A small servo turns a locking key through a disc, and this part must keep the key's load, a pull of 40 N acting 37 mm off the axis, out of the servo's shaft. It stands on a plate at z = 0 with M2 screws from below at (±8, ±13.6) from the axis; the disc is 25 mm in diameter with its top at z = 6.1, the key's boss of 19 mm diameter comes down onto it, and the key sweeps above z = 8.35. The servo's case, 13 mm wide, rises to z = 2.8 between x = -22.5 and 6.5. At 12 a year, it works dry and turns only 45° at a time.

The disc is the only thing I can hold, so the part is a ring with a lip over the disc's rim. The lip is 2 mm thick and its bore is 19.6 mm, which clears the boss by 0.3 mm all round and covers 2.7 mm of the rim.

The gap above the disc decides whether this works. It is 0.1 mm, which must be less than the end play of the servo's shaft, so that the lip takes the pull first. Printing alone doesn't hold that: a print's height strays by about 0.1 mm, and the servo and its disc add their own error, so the disc could jam or the shaft take the pull. Before I fit a ring, I press the disc down, so that the shaft's end play is all above it, and measure its top from the plate. Then I lift it: it must rise by more than 0.1 mm, or I take another servo. I bring the depth under the lip to 0.1 mm more than the height measured, by sanding the ring's foot if it is too deep or shimming under it if it is too shallow. An off-centre pull tilts the key, which then also rests on the ring's top at z = 8.2.

I print it solid in PLA, standing on its top. The lip's thrust face then points up and comes out smooth, and no supports are needed.

A slot 13.4 mm wide straddles the servo's case and locates the ring across it. Four bosses of 3 mm radius give the brass inserts a wall outside the ring, which is 32 mm across.

The model, in CadQuery:

```python
"""Key retainer. Stands on the plate, with a lip over the disc horn's rim: the key's pull and tilt go into the plate, and the servo only turns it."""

import cadquery as cq

PLY = 1.6  # thickness of each of the two layers under the plate
FACE = 2 * PLY
M2_INSERT = 3
SERVO_ROOM = 0.2
MINI_L = 29
MINI_W = 13
MINI_TOP = 7.8
MINI_EAR_T = 2
DISC_D = 25
DISC_TOP = 11.1
PLATE_T = 3
PLATE_TOP = FACE + PLATE_T
KEY_BOSS_R = 9.5
MINI_Z = FACE - MINI_EAR_T
RETAINER_R, RETAINER_LIP, THRUST_PLAY, RUNNING_PLAY = 16, 2, 0.1, 0.3  # the thrust play is within the end play of the servo's shaft
RETAINER_SCREWS, RETAINER_BOSS = [(x, y) for x in (8, -8) for y in (13.6, -13.6)], 3
RETAINER_TOP = MINI_Z + DISC_TOP + THRUST_PLAY + RETAINER_LIP

top = RETAINER_TOP - PLATE_TOP
retainer = (
    cq.Workplane("XY")
    .circle(RETAINER_R)
    .extrude(top)
    .union(cq.Workplane("XY").pushPoints(RETAINER_SCREWS).circle(RETAINER_BOSS).extrude(top))
    .cut(cq.Workplane("XY").circle(KEY_BOSS_R + RUNNING_PLAY).extrude(top))
    .cut(cq.Workplane("XY").circle(DISC_D / 2 + RUNNING_PLAY).extrude(top - RETAINER_LIP))
)
# straddles the servo, which locates it
servo = (
    cq.Workplane("XY")
    .center(-MINI_L / 2, 0)
    .rect(MINI_L, MINI_W + 2 * SERVO_ROOM)
    .extrude(MINI_Z + MINI_TOP + SERVO_ROOM - PLATE_TOP)
)
inserts = cq.Workplane("XY").pushPoints(RETAINER_SCREWS).circle(M2_INSERT / 2).extrude(5)

result = retainer.cut(servo).cut(inserts)
```
